A pair of these holds the forward obstacle radar on a cross rod of a drone's landing gear.
- The rod is 16 mm round and horizontal where the radar sits. It is already bent when the clips go on from its end, and they must pass bends of 64 mm centre-line radius.
- The radar weighs 110 g. Its two mounting pads lie in a vertical plane 11 mm in front of the rod's axis. Each has an M4 thread 9 mm deep, 14 mm above that axis, and the threads are 26 mm apart along the rod.
- The radar must not turn on the rod under vibration; allow 11 N on it.
- Spray, dust, sun.
- Yearly need: 400.

Passing the bends decides this part. A straight bore 20 mm long on a 64 mm radius is out of line by 20² / (8 x 64) = 0.8 mm. A split ring in PA12 springs open that far and closes again; a stiff metal one would jam or scrape the rod.

So I print a ring with a 16 mm bore and a 3 mm wall, with a lug on one side and a 2 mm slit through the lug. The lug is 22 mm deep, which puts its front face 11 mm from the axis, flat against the radar's pad. A 4.5 mm hole 14 mm from the axis takes one long M4 screw, which closes the slit and holds the radar at once. At 20 mm wide, two clips stand on the 26 mm pitch with 6 mm between them.

The part in CadQuery (millimetres):

```python
"""Radar clip. The origin is on the rod's axis, which runs along y; as fitted, x points up and the radar's pad lies on z = -11."""

import cadquery as cq

ROD_D = 16
CLAMP_SLIT = 2
SADDLE_H = 22
SADDLE_SCREW = 14
CLIP_W = 20
CLEAR = {3: 3.4, 4: 4.5, 5: 5.5}

width = CLIP_W

slit = cq.Workplane("XY").box(2 * SADDLE_SCREW, width, CLAMP_SLIT, centered=(False, True, True))

result = (
    cq.Workplane("XZ")
    .moveTo(0, SADDLE_H / 2)
    .lineTo(SADDLE_SCREW + 5, SADDLE_H / 2)
    .lineTo(SADDLE_SCREW + 5, -SADDLE_H / 2)
    .lineTo(0, -SADDLE_H / 2)
    .threePointArc((-SADDLE_H / 2, 0), (0, SADDLE_H / 2))
    .close()
    .moveTo(0, 0)
    .circle(ROD_D / 2)
    .extrude(width / 2, both=True)
    .cut(slit)
    .faces(">Z")
    .workplane(origin=(SADDLE_SCREW, 0, 0))
    .hole(CLEAR[4])
)
```
